The back half of a service robot's body skin, 100 a year, for public halls. It meets the front half on the middle plane, and the front's outer form may be used again: 454 mm wide, 220 deep, from 155 to 780 mm above the floor, with a round neck of 63.5 mm radius to each shoulder at 695 mm. Six bonded bosses with 15 mm spigots carry it, 159 mm either side of the centre at 230, 480 and 720 mm. A flush hatch, 244 by 150 mm, reaches up from the lower edge, and the battery slides straight out there. On the centreline sit a 22 mm stop button at 690, a rocker switch at 625 and an 8 mm charging socket at 590. Three 16 mm release buttons, four 16 mm ultrasonic sensors and two cliff sensors also look out. The electronics inside need air.

A skin this large at 100 a year suits vacuum forming: one simple tool, and since the front half has the same outer form, the same tool makes both. I start from 6 mm ABS sheet for a nominal 3 mm wall. The deep corners will come out thinnest and need measuring on the first formings.

For release, the sides lean by 3 degrees and the roof by 1.5. The back is crowned to a 1 m radius, which stiffens it, and the roof edge is rounded to 28 mm. The shell stops 0.3 mm short of the middle plane, so the two halves show an even 0.6 mm seam.

All openings are routed or drilled after forming. The hatch opening runs out through the lower edge, with 0.4 mm round the hatch. Six holes of 15.3 mm find the spigots and so place the bosses for bonding. Ten slots of 70 by 6 mm beside the stop button let warm air out.

The rocker switch has a square-cornered body of 19 by 12.7 mm and a rim of 21 by 15, so its opening is 19.2 by 13 mm, with the corners filed square after routing. Left round at 1.6 mm radius, they would foul the body by 0.5 mm. The rim covers each end by 0.9 mm, and by 0.8 when the switch slips the 0.1 mm that it can. In an opening 20.4 mm wide the rim would cover each end by only 0.3 mm, and the switch could slip 0.7 mm aside and show a gap.

CAD program (CadQuery, mm):

```python
"""Rear shell, drawn where the front half stands: its back faces -Y, and half a turn about Z puts it in place. z is the height above the floor."""

from math import asin, cos, hypot, radians, sin, tan
import cadquery as cq

Z = cq.Vector(0, 0, 1)
BOTH = (1, -1)
SHOULDER_Z = 695
BODY_W, BODY_H = 454, 780
BODY_D = 440
CROWN_R, CORNER_R, ROOF_R, EDGE_R = 1000, 72, 6000, 28
CROWN_Y = CROWN_R - BODY_D / 2
SIDE_DRAFT = 3
ROOF_DRAFT = 1.5
SHELL, SEAM = 3, 0.6
SEAM_Z = 155
NECK_X, NECK_R = 243, 63.5
NECK_ROWS = ((203, 769, 490), (238, 758, 632))  # x, top and bottom of the flare to each shoulder
GAP = 0.4
SONAR_D = 16
REAR_SONAR = (145, 275)
SIDE_SONAR = (120, 190)  # in both sides, behind each hanging hand
REAR_CLIFF = (145, 175)
CLIFF_PORT, CLIFF_PORT_DROP = (22, 14), 2  # each looks through an open slot, which lies this far toward the floor
CLIFF_ROLL = 30
HATCH_W = 244
HATCH_H = 150
STOP_Z, ROCKER_Z, JACK_Z = 690, 625, 590  # on the back
RELEASE_D, RELEASES = 16, {"left": (-80, ROCKER_Z), "right": (80, ROCKER_Z), "wheel": (0, 555)}  # brake release buttons on the back
VENTS = [(s * 80, 660 + 12 * k) for s in BOTH for k in range(5)]
VENT_L, VENT_W = 70, 6
POST_X = 159
REAR_BOSS_Z = (230, 480, 720)


def plan(inset, low):
    """The front half of the body from above: crowned front, drafted sides."""
    lean, reach = radians(SIDE_DRAFT), CROWN_R - CORNER_R
    across = (BODY_W / 2) * cos(lean) - CORNER_R + CROWN_Y * sin(lean)
    turn = asin(across / reach) - lean
    side = radians(90) - lean

    def on_corner(a, s):
        r = CORNER_R - inset
        return s * (reach * sin(turn) + r * sin(a)), CROWN_Y - reach * cos(turn) - r * cos(a)

    half_w = BODY_W / 2 - inset / cos(lean)
    middle = (turn + side) / 2
    return (
        cq.Workplane("XY", origin=(0, 0, low))
        .moveTo(-half_w, 0)
        .lineTo(*on_corner(side, -1))
        .threePointArc(on_corner(middle, -1), on_corner(turn, -1))
        .threePointArc((0, CROWN_Y - CROWN_R + inset), on_corner(turn, 1))
        .threePointArc(on_corner(middle, 1), on_corner(side, 1))
        .lineTo(half_w, 0)
        .close()
    )


def under_roof(inset):
    """The front half of the roof, that far under the skin."""
    lean = radians(ROOF_DRAFT)
    centre = (0, ROOF_R * sin(lean), BODY_H - ROOF_R * cos(lean))
    return cq.Workplane("XZ", origin=centre).sphere(ROOF_R - inset)


def torso(inset=0, low=SEAM_Z, reach=NECK_X):
    """The front half of the body as a solid, with the flares to both shoulders."""
    body = (
        plan(inset, low)
        .extrude(BODY_H)
        .intersect(under_roof(inset))
        .edges()
        .filter(lambda e: e.BoundingBox().zmin > SHOULDER_Z and e.Center().y < -1)
        .fillet(EDGE_R - inset)
    )
    (x0, top0, foot0), (x1, top1, foot1) = NECK_ROWS
    drop = 0.9 * inset * hypot(1, (top0 - top1) / (x1 - x0))
    rise = 1.05 * inset * hypot(1, (foot1 - foot0) / (x1 - x0))
    z0, z1 = [(top - drop + foot + rise) / 2 for _, top, foot in NECK_ROWS]
    r0, r1 = [(top - drop - foot - rise) / 2 for _, top, foot in NECK_ROWS]
    for s in BOTH:
        flare = (
            cq.Workplane(cq.Plane((s * x0, 0, z0), (0, 0, 1), (s, 0, 0)))
            .circle(r0)
            .workplane(offset=x1 - x0)
            .center(z1 - z0, 0)
            .circle(r1)
            .loft()
        )
        neck = (
            cq.Workplane(cq.Plane((s * (x0 + 20), 0, SHOULDER_Z), (0, 0, 1), (s, 0, 0)))
            .circle(NECK_R - inset)
            .extrude(reach - x0 - 20)
        )
        body = body.union(flare).union(neck)
    seam = SEAM / 2 if not inset else 0.1
    front = cq.Workplane("XZ", origin=(0, -seam, 0)).center(0, BODY_H / 2).rect(2 * BODY_W, 2 * BODY_H).extrude(BODY_D)
    return body.intersect(front)


FRONT = cq.Workplane("XZ", origin=(0, -BODY_D / 2 - 5, 0))  # sketches of the front are drawn here


def through_front(sketch):
    return sketch.extrude(-40)


def on_crown(x, z, inset=0):
    """The place on the front at x and z, with its z out of the body."""
    angle = asin(x / CROWN_R)
    out = cq.Vector(sin(angle), -cos(angle), 0)
    return cq.Plane(cq.Vector(0, CROWN_Y, z) + out * (CROWN_R - inset), Z.cross(out), out)


def on_flank(s, y, z, inset=0):
    """The place on the side s at y and z, with its z out of the body."""
    lean = radians(SIDE_DRAFT)
    out = cq.Vector(s * cos(lean), sin(lean) * y / abs(y), 0)
    return cq.Plane(cq.Vector(s * (BODY_W / 2 - abs(y) * tan(lean)), y, z) - out * inset, Z.cross(out), out)


def hatch(grow=0):
    outline = FRONT.center(0, SEAM_Z + (HATCH_H + grow - 30) / 2).rect(HATCH_W + 2 * grow, HATCH_H + grow + 30)
    return through_front(outline).edges("|Y").fillet(14 + grow)


def cliff_port(s, inset):
    """The slot on the side s in a wall whose inner face lies that far under the skin"""
    x, z = REAR_CLIFF
    roll = s * CLIFF_ROLL - 90
    centre = (
        on_crown(s * x, z, inset).origin.x + CLIFF_PORT_DROP * cos(radians(roll)),
        z + CLIFF_PORT_DROP * sin(radians(roll)),
    )
    return through_front(FRONT.pushPoints([centre]).slot2D(*CLIFF_PORT, roll))


WELL_SPIGOT = 15
WELLS = [(s * POST_X, z) for s in BOTH for z in REAR_BOSS_Z]


def make_rear_shell():
    shell = torso().cut(torso(SHELL, SEAM_Z - 25, NECK_X + 12))

    # Hatch, vents, buttons, rocker switch, charging socket, cliff sensors and screw wells
    shell = (
        shell.cut(hatch(GAP))
        .cut(through_front(FRONT.pushPoints(VENTS).slot2D(VENT_L, VENT_W)))
        .cut(through_front(FRONT.pushPoints([(0, STOP_Z)]).circle(22.5 / 2)))
        # its corners are filed square after routing, for the switch's square body
        .cut(through_front(FRONT.pushPoints([(0, ROCKER_Z)]).rect(19.2, 13)))
        .cut(through_front(FRONT.pushPoints([(0, JACK_Z)]).circle(8.2 / 2)))
        .cut(through_front(FRONT.pushPoints(list(RELEASES.values())).circle(RELEASE_D / 2 + 0.3)))
        .cut(through_front(FRONT.pushPoints(WELLS).circle(WELL_SPIGOT / 2 + 0.15)))
    )
    for s in BOTH:
        shell = shell.cut(cliff_port(s, SHELL))
        rear_sonar = on_crown(s * REAR_SONAR[0], REAR_SONAR[1], -1)
        side_sonar = on_flank(s, -SIDE_SONAR[0], SIDE_SONAR[1], -1)
        for place in (rear_sonar, side_sonar):
            shell = shell.cut(cq.Workplane(place).circle((SONAR_D + 0.2) / 2).extrude(-10))
    return shell


result = make_rear_shell()
```
